An operator screen of 4.2 kg tilts by hand on top of a machine and stays where it is put. This bracket, 120 a year, joins the screen to two fixed upright plates whose facing sides are 142 mm apart. The screen has four M4 threads on a 100 mm square (VESA 100) in a flat rear face. The tilt axis lies 40 mm behind that face, level with the centre of the square. On each side one M6 bolt forms the axis and a second, 40 mm below it, runs in a curved slot. Between bracket and plate every bolt has a friction washer, 24 mm across and 1 mm thick, pressed with 215 N. The screen's centre of mass is about 35 mm in front of its rear face.

The weight turns the screen with 4.2 × 9.81 × 0.075 = 3.1 N m, which the friction washers have to hold. They only do so if each lies on flat metal over its whole face.

One U-shaped piece does it: 3 mm DC01, laser-cut, folded twice with a 3 mm inside radius, and painted. It is 140 mm wide outside, which leaves exactly the two 1 mm washers between the plates. The sides are 55 mm long, so 15 mm of metal lies beyond the bolt axis for a washer of 12 mm radius. The bends end well before the washer's other edge. The height of 120 mm leaves 10 mm outside the VESA holes and 20 mm below the lower bolts. Holes are 4.5 mm for M4 and 6.6 mm for M6.

The part in build123d (millimetres):

```python
"""Monitor yoke."""

import math
from functools import cache
from build123d import *

SHEET, BEND = 1.5, 1.5  # defaults of bent(), not used here: the yoke is 3 thick with an inside radius of 3
VESA = 100
YOKE_W = 140
YOKE_PIVOT = 40
YOKE_T = 3
TILT_ARM = 40
CLEAR = {2.5: 2.9, 3: 3.4, 4: 4.5, 5: 5.5, 6: 6.6, 8: 9}
X, Y, Z = Vector(1, 0, 0), Vector(0, 1, 0), Vector(0, 0, 1)
ADD, CUT, UPRIGHT = Mode.ADD, Mode.SUBTRACT, (Align.CENTER, Align.CENTER, Align.MIN)
PM = (-1, 1)


def at(point, way=Z, across=None):
    """A place whose z points along way."""
    return Plane(origin=point, z_dir=way, x_dir=across or (Y if abs(Vector(way).X) > 0.9 else X)).location


def holes(d, points, way, depth):
    with Locations(*[at(p, way) for p in points]):
        Cylinder(d / 2, depth, align=UPRIGHT, mode=CUT)


def outline(corners):
    """A face in XY through corners (u, v) or (u, v, radius)."""
    points, runs = [Vector(*c[:2]) for c in corners], []
    for k, (p, c) in enumerate(zip(points, corners)):
        if len(c) == 2:
            runs.append([p])
            continue
        a, b = (points[k - 1] - p).normalized(), (points[(k + 1) % len(points)] - p).normalized()
        half = math.acos(a.dot(b)) / 2
        runs.append([p + a * (c[2] / math.tan(half)), p + (a + b).normalized() * (c[2] / math.sin(half) - c[2]), p + b * (c[2] / math.tan(half))])
    edges = []
    for run, following in zip(runs, runs[1:] + runs[:1]):
        if len(run) == 3:
            edges.append(Edge.make_three_point_arc(*run))
        if (following[0] - run[-1]).length > 1e-6:
            edges.append(Edge.make_line(run[-1], following[0]))
    return Face(Wire(edges))


def bent(points, t=SHEET, r=BEND):
    """The section of sheet whose outer face runs through points, turning left at each."""
    p = [Vector(*q) for q in points]
    left = [Z.cross(b - a).normalized() for a, b in zip(p, p[1:])]
    inner = [q + (a + b) * (t / (1 + a.dot(b))) for q, a, b in zip(p, left[:1] + left, left + left[-1:])]
    side = lambda line, radius: [(q.X, q.Y, radius) if 0 < k < len(p) - 1 else (q.X, q.Y) for k, q in enumerate(line)]
    return outline(side(p, r + t) + side(inner, r)[::-1])


def prism(face, axis, span, mode=ADD):
    """Extrudes a section along an axis: across "x" it is drawn in (y, z), across "y" in (x, z), across "z" in (x, y)."""
    low, high = span if isinstance(span, tuple) else (-span / 2, span / 2)
    plane, way = {"x": (Plane.YZ.offset(low), X), "y": (Plane.XZ.offset(-low), Y), "z": (Plane.XY.offset(low), Z)}[axis]
    extrude(plane * face, amount=high - low, dir=way, mode=mode)


def four(a, b):
    return [(i * a, j * b) for i in PM for j in PM]


@cache
def make_monitor_yoke():
    with BuildPart() as yoke:
        prism(bent([(-YOKE_W / 2, YOKE_PIVOT + 15), (-YOKE_W / 2, 0), (YOKE_W / 2, 0), (YOKE_W / 2, YOKE_PIVOT + 15)], YOKE_T, YOKE_T), "z", VESA + 20)
        holes(CLEAR[4], [(x, 0, z) for x, z in four(VESA / 2, VESA / 2)], Y, YOKE_T)
        holes(CLEAR[6], [(-YOKE_W / 2, YOKE_PIVOT, z) for z in (0, -TILT_ARM)], X, YOKE_W)
    return yoke.part


result = make_monitor_yoke()
```
